Inside a walking toy, this shaft turns two cams that lift the forelegs. Positions are in mm from its middle.

- Cams: from 22.2 to 33 on each side. Each has a 2.92 square bore as far as 31.5, then a 2.45 round hole through its last 1.5. They are pressed on and must stop at the right depth by themselves.
- Outside each cam sits a push-on clip for a 2.5 mm round end, 1.2 thick.
- Between the cams, gears and sleeves with 3.05 square bores slip on. Two of them run in the gearbox's walls at ±20.4 to ±22.
- Torque: up to 0.25 N m.
- A child pressing on a raised paw puts 150 N across the shaft at 31, at either end.
- A spring pushes the cams apart with 30 N.
- Ends no further out than 40. Speed 67 rpm, 300,000 a year.

The bores that take torque are square, so I start from bright-drawn 3 mm square bar. Sawing it to length leaves only the ends to turn, and no flats or keyways have to be milled.

The paw load sets the material. 150 N acts 9.8 mm outside the middle of the wall, which is 1,470 N mm. With the square standing on its corner that bends it to about 460 MPa. Drawn C45 yields above 500; a soft steel bar could take a set.

The square is 63 long. Its two shoulders, at ±31.5, meet the floors of the cams' bores and so set the depth of the press. Beyond them the ends are turned to 2.5 and run out to ±35.5, which leaves 1.3 past the clips. The square's corners are bevelled at the shoulders and the tips chamfered by 0.3, so that cams and clips start straight. Tumbling and nickel plating remove burrs and keep rust off.

The model, in OpenSCAD:

```openscad
// Camshaft. Bright-drawn square bar with turned ends, whose shoulders stop what is pressed on.

$fn = 96;

SHAFT_SQ = 3;
SEAT_FLOOR = 1.5;
CAM_X = [29, 33];
SHAFT_CORNER = 0.2;
SHAFT_CHAMFER = 0.3;
END_D = 2.5;
TIP = 35.5;  // how far along the shaft each end reaches
SHOULDER = CAM_X[1] - SEAT_FLOOR;

// The turned profile (r, z) of one end, from its centre to the corners of the square.
function shaft_end(way) =
    let (corner = SHAFT_SQ * 0.75, face = SHAFT_SQ * 0.6)
    [
        [0, way * TIP],
        [END_D / 2 - SHAFT_CHAMFER, way * TIP],
        [END_D / 2, way * (TIP - SHAFT_CHAMFER)],
        [END_D / 2, way * SHOULDER],
        [face, way * SHOULDER],
        [corner, way * (SHOULDER - (corner - face))],
    ];

function reversed(points) = [for (i = [len(points) - 1 : -1 : 0]) points[i]];

module square_bar(length) {
    linear_extrude(height = length, center = true)
        offset(r = SHAFT_CORNER)
            square(SHAFT_SQ - 2 * SHAFT_CORNER, center = true);
}

intersection() {
    rotate_extrude()
        polygon(concat(shaft_end(-1), reversed(shaft_end(1))));
    square_bar(2 * TIP + 2);
}
```
